Design the upright of a robot pedestal. Heights are above the floor; sideways distances are from the centre line of the front face.

1. It stands on a plate whose top is at 36.05 mm and carries a 212 mm round plate whose underside is at 904.5 mm.
2. Anchor washers below limit it to 96 mm from its axis at the middle of each side.
3. The front carries a light bracket with M5 screws at (±7.5, 671) and (0, 661), two rails with M6 screws at (±45, 514) and (±45, 270), and two spare M4 screws at (±45, 572).
4. The light's cable enters at 628 and leaves at 150, through grommets for 12 mm holes.
5. An emergency stop tips it with 1,900 N m, in any direction.
6. A steady 300 N m at the top may tilt it by no more than 0.2 mm over 1,300 mm.
7. Indoors; 4,000 needed yearly.

Tilt decides the section, not strength. A square steel tube of 150 mm with a 6.35 mm wall has a second moment of area of about 11.9 million mm⁴. Over its 868.45 mm length, 300 N m tilts the top by 0.14 mm in 1,300. A 100 mm tube of the same wall would give over 0.4 mm and fail.

At 1,900 N m the diagonal is worst: 1.9 million x 100 / 11.9 million = 16 MPa, far below the yield of S235. The outside lies 75 mm from the axis, well inside the 96 mm limit.

Square tube gives the bracket and rails a flat face, and only needs sawing square and drilling. The wall is thick enough to tap: an M6 thread gets 6.35 mm of grip, so nothing has to be held inside a closed tube. All the holes are in one face, so one drilling jig serves. The cable runs inside, between two 12 mm holes. The steel is powder coated.

CAD program (FreeCAD, mm):

```python
"""Column. z = 0 is its foot, 36.05 mm above the floor; the front faces +x."""

import FreeCAD as App
import Part
from FreeCAD import Vector

PEDESTAL_H = 920
FOOT_T = 19.05
FOOT_Z = 17
COLUMN_W = 150
COLUMN_WALL = 6.35
COLUMN_CORNER = 14
TOP_T = 15.5
COLUMN_Z = FOOT_Z + FOOT_T
COLUMN_L = PEDESTAL_H - TOP_T - COLUMN_Z
LIGHT_Z = 717
BRACKET_HOLES = [(-7.5, -46), (7.5, -46), (0, -56)]
GROMMET_ZS = (628, 150)
GROMMET_HOLE = 12
SPARE_SCREWS = [(-45, 572), (45, 572)]
RAIL_ZS = (514, 270)
RAIL_INNER = 45


def column_threads():
    """(y, z above the floor, d) in the column's +x wall."""
    return ([(y, LIGHT_Z + z, 5) for y, z in BRACKET_HOLES] + [(y, z, 4) for y, z in SPARE_SCREWS]
            + [(side * RAIL_INNER, z, 6) for z in RAIL_ZS for side in (-1, 1)])


def rounded_bar(width, corner):
    """A square bar of the column's length, centred on z, with rounded upright edges."""
    bar = Part.makeBox(width, width, COLUMN_L, Vector(-width / 2, -width / 2, 0))
    return bar.makeFillet(corner, [e for e in bar.Edges if e.BoundBox.ZLength > COLUMN_L / 2])


column = rounded_bar(COLUMN_W, COLUMN_CORNER).cut(
    rounded_bar(COLUMN_W - 2 * COLUMN_WALL, COLUMN_CORNER - COLUMN_WALL))

# The holes go through the +x wall only
holes = [Part.makeCylinder(d / 2, 3 * COLUMN_WALL,
                           Vector(COLUMN_W / 2 - 2 * COLUMN_WALL, y, z - COLUMN_Z), Vector(1, 0, 0))
         for y, z, d in column_threads() + [(0, z, GROMMET_HOLE) for z in GROMMET_ZS]]

result = column.cut(holes)
Part.show(result)
```
